A depth camera looks out through holes in the nose of an indoor robot and has to keep its aim through van transport. The datum is the top of the chassis plate and the upright plane of the camera's back. The camera weighs 300 g and measures 164 × 30 mm; its two M3 threads lie 40 mm either side of the middle, at the lens height of 44 mm. The plate has M5 threads 20 mm behind the plane at 40 mm either side, and 16.5 mm behind it at 13 mm either side. The inner pair also holds the foot of a battery clamp, 48 mm wide, which must stand 2 mm above the plate from 4.5 mm behind the plane onward. Two drawer prongs pass on either side, 105 mm apart. Shocks reach 2 g; 500 are needed a year.

An angle with a single fold is enough: the upright wall carries the camera and the foot carries the bolts. It is laser-cut from steel sheet and powder-coated, and the laser places all the holes in one blank, so the lens height depends on one fold only.

The battery clamp sets the thickness. Its foot must stand 2 mm above the plate, so the bracket is 2 mm thick and runs under it, and the inner two screws clamp both parts. The fold's inside radius of 2 mm ends 4 mm behind the plane, just ahead of the clamp's foot.

The bracket is 104 mm wide, which fills the space between the prongs and leaves half a millimetre at each side. Strength is no issue: 0.3 kg at 2 g is 6 N, and at 44 mm height that bends the wall with about 4 MPa. The width serves the aim, since it spreads the outer screws 80 mm apart. The wall ends at 56 mm, 12 mm above the camera's screws.

The model, in FreeCAD:

```python
"""Camera bracket."""

import math

import FreeCAD as App
import Part
from FreeCAD import Vector

CLEARANCE = {3: 3.4, 4: 4.5, 5: 5.5, 6: 6.6, 8: 9, 12: 12.5}
SENSOR_H = 44


def pairs(*points):
    """Each point and its twin across the robot's middle."""
    return [(side * x, y) for x, y in points for side in (1, -1)]


BATTERY = (124, 300, 118)
BATTERY_Y = -60
CLAMP_HOLES = pairs((13, 18))
CLAMP_SCREWS = [(x, BATTERY_Y - (BATTERY[1] / 2 + y)) for x, y in CLAMP_HOLES]  # front
BRACKET_T, CAMERA_BRACKET_W = 2, 104
CAMERA_Y = -244.5
CAMERA_SCREWS = pairs((40, SENSOR_H))
CAMERA_FEET = pairs((40, 20))


def holes(piece, points, d, depth, way):
    """Holes that go from the points into the piece."""
    return piece.cut([Part.makeCylinder(d / 2, depth, p, way) for p in points])


def bent(x, height, length, t):
    """The section of a folded sheet, with an inner bend radius of t."""
    c = 2 * t  # centre of the bend, and its outer radius

    def at(y, z):
        return Vector(x, y, z)

    def middle(r):
        return at(c - r * math.sqrt(0.5), c - r * math.sqrt(0.5))

    edges = [
        Part.LineSegment(at(0, height), at(0, c)),
        Part.Arc(at(0, c), middle(c), at(c, 0)),
        Part.LineSegment(at(c, 0), at(length, 0)),
        Part.LineSegment(at(length, 0), at(length, t)),
        Part.LineSegment(at(length, t), at(c, t)),
        Part.Arc(at(c, t), middle(t), at(t, c)),
        Part.LineSegment(at(t, c), at(t, height)),
        Part.LineSegment(at(t, height), at(0, height)),
    ]
    return Part.Face(Part.Wire([e.toShape() for e in edges]))


bracket = bent(-CAMERA_BRACKET_W / 2, SENSOR_H + 12, 30, BRACKET_T).extrude(Vector(CAMERA_BRACKET_W, 0, 0))
bracket = holes(bracket, [Vector(x, 0, z) for x, z in CAMERA_SCREWS], CLEARANCE[3], BRACKET_T, Vector(0, 1, 0))
feet = CAMERA_FEET + [(x, y - CAMERA_Y) for x, y in CLAMP_SCREWS]  # the front clamp stands on this foot
bracket = holes(bracket, [Vector(x, y, BRACKET_T) for x, y in feet], CLEARANCE[5], BRACKET_T, Vector(0, 0, -1))

result = bracket
Part.show(result)
```
